Design the pin on which a drone's arm folds. An operator swings the arm through 132° before and after each flight, and the joint is hosed down often.

Take the top face of the upper ear as datum, z up. Two aluminium ears, each 7.3 mm thick, have reamed 8 mm holes; their outer faces are 44 mm apart. Between them turns an aluminium eye, 26 mm high and bored 8 mm, with a nylon washer of 1.6 mm above and below, and 0.2 mm of play in all.

In flight the arm's lift tries to tilt the eye. At worst the pin takes 1.6 kN across it at each ear, in opposite directions. It must not work loose under vibration, and it must come out for service with ordinary spanners. Yearly need: 1,200.

Tilting bends the pin where it leaves the eye. With 5.4 mm from there to the ear's middle, 1,600 N × 5.4 mm / 49.5 mm³ gives about 175 MPa. Stainless 303 yields at some 240 MPa, turns well and does not rust against wet aluminium.

The shank is 7.96 mm, which turns freely in reamed holes. It stops 1.5 mm short of the lower ear's outer face. An M6 lock nut on the end below therefore clamps on the ear and not on the shoulder. It needs an M6 washer under it, 12 mm across and 1.6 mm thick, because the nut is only 10 mm across flats and would barely overlap the ear's 8 mm hole.

The head is 12 mm across and 3.5 mm high, with two flats 10 mm apart, so one spanner holds it while another turns the nut. The pin is turned on a centre, the flats are milled, and it is passivated.

CAD program (build123d, mm):

```python
"""Hinge pin."""

from build123d import *

PIN_D = 8
KNUCKLE_H = 44


def slab(x, y, z):
    return Solid.make_box(x[1] - x[0], y[1] - y[0], z[1] - z[0], Plane((x[0], y[0], z[0])))


def turned(profile):
    """The solid of a (radius, z) profile."""
    return Solid.revolve(Face(Wire.make_polygon([(r, 0, z) for r, z in profile])), 360, Axis.Z)


def around(shape, count=4, start=0):
    return [shape.rotate(Axis.Z, start + k * 360 / count) for k in range(count)]


PIN_THREAD, PIN_FLATS = 6, 10
PIN = [(0, 3.5), (5.5, 3.5), (6, 3), (6, 0), (PIN_D / 2 - 0.02, 0), (PIN_D / 2 - 0.02, 1.5 - KNUCKLE_H), (PIN_THREAD / 2, 1 - KNUCKLE_H), (PIN_THREAD / 2, -KNUCKLE_H - 9.5), (PIN_THREAD / 2 - 0.7, -KNUCKLE_H - 10.2), (0, -KNUCKLE_H - 10.2)]

with BuildPart() as pin:
    add(turned(PIN))
    add(around(slab((PIN_FLATS / 2, 7), (-6, 6), (0.8, 4)), 2), mode=Mode.SUBTRACT)

result = pin.part
```
